- Closes one side of a machine's base under a deck plate, so that feet and mops stay out of the space below.
- Heights are from the floor. The deck plate is 10 mm thick with its underside at 135 mm. Its side edge is straight, 289 mm long, and runs at 16° to the base's centreline.
- At the narrow end a bulkhead stands square across the base, from 35 to 145 mm high. The wide end is open beside a cabinet.
- The outer face lies flush with the deck's edge. Up to 15 mm behind it is free, but only 6 mm over the last 50 mm at the wide end, where the cabinet's corner stands.
- It must hide everything above 50 mm and leave at least 35 mm over the floor.
- Worst load: a shoe or trolley pushing inward with 500 N at the lower edge.
- Indoors, wiped with disinfectant. 300 a year.

The skirt hangs from the deck's underside and has to survive a knock at its free lower edge. A plain rectangle does this: 286 × 92 mm, laser-cut from 5 mm S235, welded along the top and coated with the base.

Its lower edge is 43 mm over the floor. A 500 N push there bends the top with 500 × 92 = 46 N·m. Spread over some 150 mm of length, 5 mm plate bears 74 MPa. Plate of 3 mm would bear about 200 MPa, too near its yield of 235.

The plate is 3 mm shorter than the deck's edge, which leaves a 3 mm gap at the bulkhead when the skirt is set flush. Its ends are cut square. There are no holes or bends, so the same blank serves both sides of the base.

The part in OpenSCAD (millimetres):

```openscad
// Skirt, drawn lying flat: x runs along the deck's edge from the wide end, y is the height over the floor, z the thickness.

$fn = 96;

DECK_Z = 145;
RAIL_X0 = 120;
PLATE = 10;
FRAME_X1 = -168;
APRON_WIDE = 270;
APRON_NARROW = 190;
SKIRT_Z = 43;
SKIRT_T = 5;

APRON_X1 = RAIL_X0 - PLATE;
APRON_SLANT = atan2(APRON_WIDE - APRON_NARROW, APRON_X1 - FRAME_X1);
SKIRT_LENGTH = (APRON_X1 - FRAME_X1 - 3) / cos(APRON_SLANT);

translate([0, SKIRT_Z, 0])
    cube([SKIRT_LENGTH, DECK_Z - PLATE - SKIRT_Z, SKIRT_T]);
```
